This panel closes the lower right side of a demolition machine's turret, from the arm's slot at the front round to the middle of the tail. Rubble and door frames will knock it. Lengths are from the slewing axis, heights from the underside of the 40 mm thick deck.

The deck's side edge is 385 mm off centre, with corners of 122 mm radius in front and 52 mm at the rear. It has M8 threads at height 20, at −600, −250, 100 and 440 mm. The deck's rear edge is straight across at −725 mm. Its front edge slants forward by 14°, from 611 mm at the side (before rounding) to 664 mm at 173 mm off centre. A plastic hood overlaps the panel outside, its inner face 389 mm off centre. The hood's studs need press-in catches, which take 14 mm holes, at (−640, 228), (−330, 166) and (440, 185). Behind the hood a cabinet door, from −200 to 216 mm and with its lower edge at 163, must swing out over the panel. 60 a year.

The gap between deck and hood is 4 mm, so the panel is 4 mm mild steel: it fills that gap exactly and shrugs off knocks that would crack a plastic skirt. One strip, 250 mm high, wraps the whole side. Its two corners are rolled to 121 and 51 mm inside radius to follow the deck, which avoids welded seams. At 60 a year a press tool wouldn't pay, and rolling needs none.

Four 9 mm holes take the M8 screws into the deck's edge. The upper part stands free behind the hood and holds the hood's lower edge: three 14 mm holes, reamed so the catches press in firmly, sit where the studs arrive.

For the cabinet door I cut the top edge down to 158 mm between −230 and 230 mm. The door then passes 5 mm above the steel, with at least 14 mm at each end, and the hood hides the notch when it is on. The notch's lower corners are rounded 10 mm so that they don't start cracks.

The part in FreeCAD (millimetres):

```python
"""Right skirt. x runs forward from the slewing axis, z up from the ground; the deck's underside is at z = 550."""

import math
import FreeCAD as App
import Part
from FreeCAD import Vector

CLEAR = {3: 3.4, 4: 4.5, 5: 5.5, 6: 6.6, 8: 9, 10: 11, 12: 13.5, 16: 17.5, 20: 22}
CHASSIS_TOP = 450
SEAT_T = 25
RING_Z = CHASSIS_TOP + SEAT_T
RING_H = 78
RING_SINK = 3
DECK_Z = RING_Z + RING_H - RING_SINK
DECK_T = 40
HOOD_HALF = 394
HOOD_T = 5
HOOD_ENDS = ((-735, -2.7, 4, 60), (622, 3.5, 14, 130))  # rear, front: x at the lower edge, lean, splay, corner radius
HOOD_LOCKS = [(-640, 778), (-330, 716), (440, 735)]
CATCH_HOLE = 14
SKIRT_T, SKIRT_TOP, SKIRT_REAR, SKIRT_FRONT, SKIRT_END = 4, 800, -729, 614, 174
SKIRT_HALF = HOOD_HALF - HOOD_T
SKIRT_SCREWS = (-600, -250, 100, 440)
SKIRT_NOTCH = (-230, 230, 708)  # from, to and down to: behind the right hood's hem, for the cabinet's door


def polar(length, angle, start=(0, 0)):
    return (start[0] + length * math.cos(math.radians(angle)), start[1] + length * math.sin(math.radians(angle)))


def heading(a, b):
    return math.degrees(math.atan2(b[1] - a[1], b[0] - a[0]))


def outline(*points):
    """A face, counter-clockwise through corners (x, y) and rounded corners (x, y, radius)."""
    nodes = [(Vector(p[0], p[1], 0), p[2] if len(p) > 2 else 0) for p in points]
    corners = []
    for k, (corner, radius) in enumerate(nodes):
        if not radius:
            corners.append([corner])
            continue
        before = (nodes[k - 1][0] - corner).normalize()
        after = (nodes[(k + 1) % len(nodes)][0] - corner).normalize()
        half = before.getAngle(after) / 2
        back = radius / math.tan(half)
        middle = corner + (before + after).normalize() * (radius / math.sin(half) - radius)
        corners.append([corner + before * back, middle, corner + after * back])
    edges = []
    for last, this in zip(corners[-1:] + corners[:-1], corners):
        edges.append(Part.LineSegment(last[-1], this[0]).toShape())
        if len(this) == 3:
            edges.append(Part.Arc(*this).toShape())
    return Part.Face(Part.Wire(edges))


def beside(path, distance):
    """The path moved to its left."""
    ways = [heading(a, b) for a, b in zip(path, path[1:])]
    turns = [(b - a + 180) % 360 - 180 for a, b in zip(ways[:1] + ways, ways + ways[-1:])]
    return [polar(distance / math.cos(math.radians(t / 2)), w + 90 + t / 2, p) for p, w, t in zip(path, ways[:1] + ways, turns)], turns


def bent(path, thickness, radii):
    """The section of a bent strip: path is one face, the metal lies to its left; radii inside the bends."""
    other, turns = beside(path, thickness)
    radii = [0, *radii, 0]
    right = [(*p, r and r + thickness * (t > 0)) for p, r, t in zip(path, radii, turns)]
    left = [(*p, r and r + thickness * (t < 0)) for p, r, t in zip(other, radii, turns)]
    return outline(*right, *left[::-1])


Y = Vector(0, 1, 0)


def rod(diameter, start, way, length):
    return Part.makeCylinder(diameter / 2, length, Vector(*start), way)


def skirt_path():
    """The skirt's outer face on the left side, from the arm's slot round to the middle of the tail."""
    splay = math.tan(math.radians(HOOD_ENDS[1][2]))
    return [(SKIRT_FRONT + (SKIRT_HALF - SKIRT_END) * splay, SKIRT_END), (SKIRT_FRONT, SKIRT_HALF), (SKIRT_REAR, SKIRT_HALF), (SKIRT_REAR, 1)]


SKIRT_RADII = [end[3] - HOOD_T - SKIRT_T for end in HOOD_ENDS[::-1]]

section = bent(skirt_path(), SKIRT_T, SKIRT_RADII)
section.translate(Vector(0, 0, DECK_Z))
part = section.extrude(Vector(0, 0, SKIRT_TOP - DECK_Z))

holes = [rod(CLEAR[8], (x, SKIRT_HALF, DECK_Z + DECK_T / 2), -Y, SKIRT_T) for x in SKIRT_SCREWS]
holes += [rod(CATCH_HOLE, (x, SKIRT_HALF, z), -Y, SKIRT_T) for x, z in HOOD_LOCKS]
for hole in holes:
    part = part.cut(hole)

start, end, low = SKIRT_NOTCH
notch = outline((start, low, 10), (end, low, 10), (end, SKIRT_TOP), (start, SKIRT_TOP))
notch.rotate(Vector(0, 0, 0), Vector(1, 0, 0), 90)
part = part.cut(notch.extrude(Y * SKIRT_HALF))

result = part.mirror(Vector(0, 0, 0), Y)
Part.show(result)
```
